A delivery robot's tower, about 40 kg with its goods, stands on this floor, which also closes the running gear below. Take the datum midway between the drive wheels, x right and y back; the underside lies 188.7 mm above the floor. From below it meets M6 posts at (±180, ±165) and (±108, ±39), and a spring guide with an M6 screw at (±108, 0), where each wheel spring pushes up with as much as 238 N. On top sit the tower's feet, M5 at x = ±151 and y = −95, 0, 95 and 185, a scanner with four M3 screws round (0, −180), a computer, a circuit board and two brackets that hold the front cover, with M4 screws at (±92, −108) and (±108, −108). Underneath, a clip with an M4 screw at (122, 20) keeps a brake's release cable off a tyre. Cables with plugs up to 22.4 mm across pass near (±100, ±77). The covers' inside is at x = ±207 and y = ±242, with 72 mm corners. Ribs in the side covers, at y = −27 and 150, and two bosses in the front cover, at x = ±100, reach to 0.5 mm from this part's edge and bear on it when the robot is knocked.  Weight is wanted at the back rather than the front. Yearly need: 3,000.

A flat plate does all of this, so it is laser cut from 6.35 mm mild steel, tapped and powder coated. It weighs about 7 kg, low in the robot. The thickness gives the feet's M5 threads eight turns, of which the screws use nearly seven, so they need no nuts.

Each wheel spring pushes up with 238 N between two posts 78 mm apart. On a strip 70 mm wide, less the screw hole, that is 4,640 / 426 = 11 MPa.

The outline is 396 × 432 mm with 60 mm corners, which keeps 9 mm from the side covers' walls and 0.5 mm from the ribs that bear on it. Three windows in the front half take out nearly 1 kg where weight isn't wanted. Four 35 mm holes take grommets with a 28 mm bore, so the leads pass with their plugs on.

CAD program (FreeCAD, mm):

```python
"""Deck; z = 0 is its underside."""

import FreeCAD as App
import Part
from FreeCAD import Vector

SIDES = (1, -1)  # +x first, then -x
CLEAR = {3: 3.4, 4: 4.5, 5: 5.5, 6: 6.6, 8: 9}  # ISO 273 clearance holes
SLIT_END = -125
SLIT_SCREW_X = 100
FOOT_SCREWS = [(151, y) for y in (-95, 0, 95, 185)]
CLIP_SCREW = 14
WIDE_GROMMET = (35, 28)
WHEEL_W = 45
TRACK = 340
BRAKE_L = 18
BRAKE_CAM = (51, 40, 12)
BRAKE_FACE = -WHEEL_W / 2 - 2.3
CAM_X = TRACK / 2 + BRAKE_FACE - BRAKE_L / 2
CAM_Y = BRAKE_CAM[1] / 2
SHELL_BRACKET_SCREW = (8, 17)
POST_AT = (180, 165)
DECK_T = 6.35
DECK_X = 198
DECK_Y = (-218, 214)
DECK_HOLE = {"front": (100, -76), "rear": (100, 78)}
DECK_WINDOWS = [(108, -160, 112, 52), (-108, -160, 112, 52), (0, -82, 132, 60)]  # middle, size: weight off the nose, and spills fall through to the floor
GUIDE_AT = (108, 39)
LIDAR_Y = -180
LIDAR_SCREW = 20
NAV_Y = 10
NAV_SCREW = (69, 35)
POWER_BOARD_AT = (0, 152)
POWER_HOLES = [(x, y) for x in (-105, 0, 105) for y in (-45, 45)]


def both(x, y):
    """The four mirror images of x, y."""
    return [(s * x, t * y) for s in SIDES for t in SIDES]


def drill(part, d, places, reach=8):
    """The part with holes through the wall at places."""
    return part.cut([Part.makeCylinder(d / 2, 2 * reach, Vector(x, y, -reach)) for x, y in places])


def about(centre, points):
    return [(centre[0] + x, centre[1] + y) for x, y in points]


def paired(points):
    """Points on the right side, then their mirror images."""
    return [(s * x, y) for s in SIDES for x, y in points]


def rounded_plate(x, y, wide, deep, radius):
    """A plate of the deck's thickness with its middle at x, y and round corners."""
    plate = Part.makeBox(wide, deep, DECK_T, Vector(x - wide / 2, y - deep / 2, 0))
    corners = [e for e in plate.Edges if e.BoundBox.ZLength > DECK_T / 2]
    return plate.makeFillet(radius, corners)


GUIDES, SPRINGS, DECK_HOLES = both(*GUIDE_AT), paired([(GUIDE_AT[0], 0)]), paired(DECK_HOLE.values())
DECK_SCREWS = both(*POST_AT) + GUIDES
NAV_SCREWS = about((0, NAV_Y), both(*NAV_SCREW))
LIDAR_SCREWS = about((0, LIDAR_Y), both(LIDAR_SCREW, LIDAR_SCREW))
FEET = paired(FOOT_SCREWS)
SLIT_FEET = paired(about((SLIT_SCREW_X, SLIT_END), paired([SHELL_BRACKET_SCREW])))

deck = rounded_plate(0, sum(DECK_Y) / 2, 2 * DECK_X, DECK_Y[1] - DECK_Y[0], 60)
deck = deck.cut([rounded_plate(x, y, wide, deep, 15) for x, y, wide, deep in DECK_WINDOWS])
deck = drill(deck, CLEAR[6], DECK_SCREWS + SPRINGS)
deck = drill(deck, 5, FEET)
deck = drill(deck, 4, [*NAV_SCREWS, *SLIT_FEET, (CAM_X - CLIP_SCREW, CAM_Y)])
deck = drill(deck, 3, about(POWER_BOARD_AT, POWER_HOLES))
deck = drill(deck, CLEAR[3], LIDAR_SCREWS)
deck = drill(deck, WIDE_GROMMET[0], DECK_HOLES)

result = deck
Part.show(result)
```
